Design the piece that takes a gear motor's torque out to a walking robot's leg. Datum: the shaft's axis and the gearbox's side face. Distances run outward from that face.

- The shaft is 5.4 mm across with flats 3.7 apart, and ends at 9.0. Its tip has a 1.8 bore for an ST2.2 x 9.5 screw, head 4.2.
- The body board's underside is 11.25 above the axis; its edge is at 22.6.
- A disc 3 mm thick lies from 23.6 to 26.6. Its slot is 7.7 wide, with end centres on the axis and 8 away, and small lands close it to 7.45. The disc carries no torque.
- The leg, 3 thick, starts at 26.9. It turns on a pin 8 mm off the axis, through a 5 mm hole, and is kept on by an M3 x 16 screw with a 6 mm head.

The stalled motor gives 0.17 N m, which is 21 N at the pin. Pupils fit it by hand. 6,000 a year, for dry rooms.

At 6,000 a year a small mould should pay for itself. It makes socket, crank and pin in one, and ABS is tough enough. The mould parts at the flange's outer face, with 0.6 degrees of draft on the barrel, journal and bores.

The socket takes 8.4 mm of shaft. Its flats see about 6 x 170/(3.9² x 8.4) = 8 MPa, and crush ribs, 0.1 mm tight across the flats, take up the play. The shaft screw pulls on a 1.5 mm floor, reached through a 4.6 mm passage.

The flange is 20.5 mm across and passes the board with 1 mm. The disc lies on it, over a 7.5 mm arm. The journal is 4.8 mm across and 3.6 long. The M3 screw tightens on its end, so the leg keeps 0.6 mm of play and can't unwind it. At the root, 21 N bends it with 21 x 1.8/9.2 = 4 MPa.

The screw gets 6 mm of thread in the arm; the inner half has a thin wall, where the arm must stay within the flange. A small pocket, 1.4 mm across, evens out the arm's thickness. At 2 mm its mouth would run 0.24 mm under the fillet at the journal's root, and its core couldn't draw; at 1.4 mm it clears the fillet by 0.06 mm.

CAD program (CadQuery, mm):

```python
"""Motor connector. z runs outward from its inner end, which lies 0.6 mm outside the gearbox's side face."""

import math
import cadquery as cq

SHEET = 3
END_PLAY = 0.3  # the least gap on each side of a leg
CRANK_R = 8
DECK_W = 64
PLATE_GAP = 1  # to the deck's edge
CONNECTOR_D = 8
CONNECTOR_GAP = 0.6  # to the gearbox
FLANGE_T = 2  # the plate lies on it
FLANGE_R = 0.8  # the fillet to the barrel
ARM_W = 7.5  # the crank arm lies in the plate's slot, and takes the torque from the shaft to the crank pin
ARM_T = 6  # two diameters of thread for the crank pin's screw
ARM_PILOT = 2.6
ARM_CORE = (4.6, 1.4, 4)  # cored for an even wall, clear of the fillet at the journal's root: from the axis, diameter, depth
JOURNAL_D = 4.8  # the crank pin: the rear leg runs on it, and the screw is tightened on its end
JOURNAL_R = 0.2  # the fillet at its root
JOURNAL_BORE = 3
PASSAGE_D = 4.6  # for the shaft screw and its driver
FLOOR_T = 1.5  # that screw draws it on the shaft's tip
FLOOR_HOLE = 2.4
LEAD_IN = 0.3
DRAFT = 0.6
CRUSH_R = 0.5
CRUSH = 0.1  # across a pair of ribs in the socket
BOX_H = 22.5
BOX_W = 18.8
SHAFT_D = 5.4  # TT output shaft
SHAFT_FLATS = 3.7
SHAFT_L = 36.8
PLATE_Y = DECK_W / 2 + PLATE_GAP
CONNECTOR_Y = BOX_W / 2 + CONNECTOR_GAP
SHOULDER = PLATE_Y - CONNECTOR_Y
SOCKET_DEPTH = SHAFT_L / 2 - CONNECTOR_Y
FLANGE_D = BOX_H - 2 * PLATE_GAP  # it passes under the deck with the plate's gap
JOURNAL_L = SHEET + 2 * END_PLAY
ARM_BACK = SHOULDER + SHEET - ARM_T


def flatted(diameter, flats, height):
    """A round with two flats, which face along y."""
    r, y = diameter / 2, flats / 2
    x = math.sqrt(r**2 - y**2)
    return (
        cq.Workplane("XY", origin=(0, 0, height))
        .moveTo(-x, -y)
        .lineTo(x, -y)
        .threePointArc((r, 0), (x, y))
        .lineTo(-x, y)
        .threePointArc((-r, 0), (-x, -y))
        .wire()
        .val()
    )


def connector_body():
    """The connector's outside: barrel, flange, crank arm and journal. The crank pin lies on +x."""
    back = SHOULDER - FLANGE_T
    flange = cq.Workplane("XY", origin=(0, 0, back)).circle(FLANGE_D / 2).extrude(FLANGE_T)
    body = (
        cq.Workplane("XY")
        .circle(CONNECTOR_D / 2)
        .extrude(SHOULDER, taper=-DRAFT)
        .union(flange)
        .edges(
            cq.selectors.BoxSelector(
                (-CONNECTOR_D, -CONNECTOR_D, back - 0.1),
                (CONNECTOR_D, CONNECTOR_D, back + 0.1),
                boundingbox=True,
            )
        )
        .fillet(FLANGE_R)
    )
    # behind the plate the arm keeps within the flange
    rear_arm = (
        cq.Workplane("XY", origin=(CRANK_R / 2, 0, ARM_BACK))
        .slot2D(CRANK_R + ARM_W, ARM_W)
        .extrude(SHOULDER - ARM_BACK)
        .intersect(cq.Workplane("XY").circle(FLANGE_D / 2).extrude(SHOULDER + SHEET))
    )
    arm = (
        cq.Workplane("XY", origin=(CRANK_R / 2, 0, SHOULDER))
        .slot2D(CRANK_R + ARM_W, ARM_W)
        .extrude(SHEET)
        .faces(">Z")
        .edges()
        .chamfer(LEAD_IN)
    )
    root = (CRANK_R, 0, SHOULDER + SHEET)
    journal = cq.Workplane("XY", origin=root).circle(JOURNAL_D / 2).extrude(JOURNAL_L, taper=DRAFT)
    return (
        body.union(rear_arm)
        .union(arm)
        .union(journal)
        .edges(cq.selectors.NearestToPointSelector(root))
        .fillet(JOURNAL_R)
    )


def connector_pilot():
    """The hole in which the crank pin's screw forms its thread; it eases toward the back, where the wall is thin."""
    return (
        cq.Workplane("YX", origin=(CRANK_R, 0, SHOULDER + SHEET))
        .circle(ARM_PILOT / 2)
        .extrude(ARM_T, taper=-DRAFT)
    )


def connector_socket():
    """The socket for a TT shaft, whose tip stops on its floor."""
    draft = 2 * SOCKET_DEPTH * math.tan(math.radians(DRAFT))
    sections = [
        flatted(SHAFT_D + wider, SHAFT_FLATS + wider, height)
        for height, wider in ((0, draft + 2 * LEAD_IN), (LEAD_IN, draft), (SOCKET_DEPTH, 0))
    ]
    # straight crush ribs take up the play on the shaft's flats
    ribs = (
        cq.Workplane("XY", origin=(0, 0, 4 * LEAD_IN))
        .rarray(SHAFT_FLATS / 2, SHAFT_FLATS - CRUSH + 2 * CRUSH_R, 2, 2)
        .circle(CRUSH_R)
        .extrude(SOCKET_DEPTH - 4 * LEAD_IN)
    )
    return cq.Workplane(obj=cq.Solid.makeLoft(sections, True)).cut(ribs)


def connector_holes():
    """What is cored from the outer end: the shaft screw's hole and passage, the arm's pocket and the journal's bore."""
    floor, face = SOCKET_DEPTH + FLOOR_T, SHOULDER + SHEET
    core_x, core_d, core_depth = ARM_CORE
    return [
        cq.Workplane("XY", origin=(x, 0, start)).circle(diameter / 2).extrude(end - start, taper=-DRAFT)
        for x, diameter, start, end in (
            (0, FLOOR_HOLE, SOCKET_DEPTH, floor),
            (0, PASSAGE_D, floor, face),
            (core_x, core_d, face - core_depth, face),
            (CRANK_R, JOURNAL_BORE, face, face + JOURNAL_L),
        )
    ]


connector = connector_body()
for hollow in [connector_socket(), connector_pilot(), *connector_holes()]:
    connector = connector.cut(hollow)

result = connector
```
